We need a cover for the side openings of a robot's forearm. The same piece closes both sides, so 300 a year, and no tool may cost more than 8,000 euros.

Datum: the wrist axis on the joint face, x along the forearm. The face is bounded by a 46 mm radius round the axis, then by flanks 43 mm from the centre line, up to x = 177. M3 threads wait at (-41.5, 0), (84, ±37) and (170.5, ±37).

On one side a belt drive stands out of the face: a 45 mm pulley on the axis by 4 mm, and a 50 mm pulley at x = 123 by 2.5 mm, whose 21 mm hub reaches 8.5 mm. On the other side cables bow out by about 11 mm near x = 20. The cover carries no load but knocks. It must keep out dust and coolant mist, and screw heads must not catch sleeves.

Most of the face needs little height; only the line from the axis to the second pulley does. So the cover is a 6 mm plate with a keyhole-shaped hump, 9 mm higher, 34 mm in radius round the axis and 50 mm wide beyond.

It is sand cast in A356, since a pattern fits the tool limit and a die does not. The sides have 1.2° draft, and the joint face is milled flat for sealant.

The hollow under the hump is 11.5 mm high, which clears the 8.5 mm hub by 3 mm and takes the cables on the other side. The second pulley is wider than the hollow there, so a slot 56 mm wide and 3.5 mm deep is milled into the joint face from one pulley to the other. It clears the 2.5 mm flange by 1 mm and leaves 2.5 mm of plate.

Five 3.4 mm holes have recesses 6 mm wide and 3 mm deep, so M3 cap heads lie flush.

The model, in CadQuery:

```python
"""Forearm cover."""

import math
import cadquery as cq

DRAFT = 1.2
STOCK = 2.5
CLEAR = {3: 3.4, 4: 4.5, 5: 5.5, 6: 6.6, 10: 11, 12: 13.5}
BELT_PITCH = 3
REDUCER_TEETH = 48
BELTS = {"J4": (75, 30, 15.5), "J5": (130, 48, 18)}  # teeth, motor_teeth, middle: from the motor's flange
COVER_WALL = 4
CHEEK_R = 46
SIDE_HIGH = 43
SIDE_END = 177
BELT_RELIEF = 56
BELT_RELIEF_DEPTH = 3.5
SIDE_SCREWS = [(-41.5, 0), (84, 37), (84, -37), (170.5, 37), (170.5, -37)]
SIDE_COVER_T, KEYHOLE_H, KEYHOLE_R, KEYHOLE_HALF, KEYHOLE_END, KEYHOLE_SLOPE = 6, 9, 34, 25, 150, 7


def belt_centres(belt):
    """Distance between the pulleys that a belt spans."""
    teeth, motor_teeth, _ = belt
    span = (teeth - (REDUCER_TEETH + motor_teeth) / 2) * BELT_PITCH / 2
    step = (REDUCER_TEETH - motor_teeth) * BELT_PITCH / (2 * math.pi)
    return (span + math.sqrt(span**2 - 2 * step**2)) / 2


J5_CENTRES = belt_centres(BELTS["J5"])


def side_section(inset):
    """Outline of a forearm side and of its cover."""
    end = SIDE_END - inset
    return (
        cq.Sketch()
        .circle(CHEEK_R - inset)
        .push([(end / 2, 0)])
        .rect(end, 2 * (SIDE_HIGH - inset))
        .reset()
        .clean()
        .vertices(">X")
        .fillet(max(6 - inset, 2))
        .reset()
        .vertices("<X")
        .fillet(20 + inset)
        .reset()
    )


def keyhole(z, inset):
    end = KEYHOLE_END - inset
    return (
        cq.Sketch()
        .circle(KEYHOLE_R - inset)
        .push([(end / 2, 0)])
        .rect(end, 2 * (KEYHOLE_HALF - inset))
        .reset()
        .clean()
        .vertices(">X")
        .fillet(12 - inset)
        .reset()
        .vertices("<X")
        .fillet(6 + inset)
        .reset()
        .moved(cq.Location(cq.Vector(0, 0, z)))
    )


def side_cover_skin():
    top = SIDE_COVER_T + KEYHOLE_H
    plate = (
        cq.Workplane("XY", origin=(0, 0, -STOCK))
        .placeSketch(side_section(0.3))
        .extrude(SIDE_COVER_T + STOCK, taper=DRAFT)
        .faces(">Z")
        .edges()
        .fillet(1.5)
    )
    dome = (
        cq.Workplane("XY")
        .placeSketch(keyhole(SIDE_COVER_T, 0), keyhole(top - 1.2, KEYHOLE_SLOPE - 1.5), keyhole(top, KEYHOLE_SLOPE + 1))
        .loft(ruled=True)
    )
    return plate.union(dome)


def side_cover_room():
    return (
        cq.Workplane("XY")
        .placeSketch(
            keyhole(-STOCK - 1, 1.5),
            keyhole(2.6, 2),
            keyhole(SIDE_COVER_T + KEYHOLE_H - COVER_WALL + 0.5, KEYHOLE_SLOPE + 2),
        )
        .loft(ruled=True)
    )


def belt_relief():
    """Milled room for the J5 belt and its pulleys."""
    return (
        cq.Workplane("XY", origin=(J5_CENTRES / 2, 0, 0))
        .slot2D(J5_CENTRES + BELT_RELIEF, BELT_RELIEF)
        .extrude(BELT_RELIEF_DEPTH)
    )


def make_forearm_cover():
    below = cq.Workplane("XY", origin=(0, 0, -10)).box(400, 200, 10, centered=(True, True, False))
    cover = side_cover_skin().cut(side_cover_room()).cut(below).cut(belt_relief())
    return (
        cover.copyWorkplane(cq.Workplane("XY", origin=(0, 0, SIDE_COVER_T)))
        .pushPoints(SIDE_SCREWS)
        .cboreHole(CLEAR[3], 6, 3)
    )


result = make_forearm_cover()
```
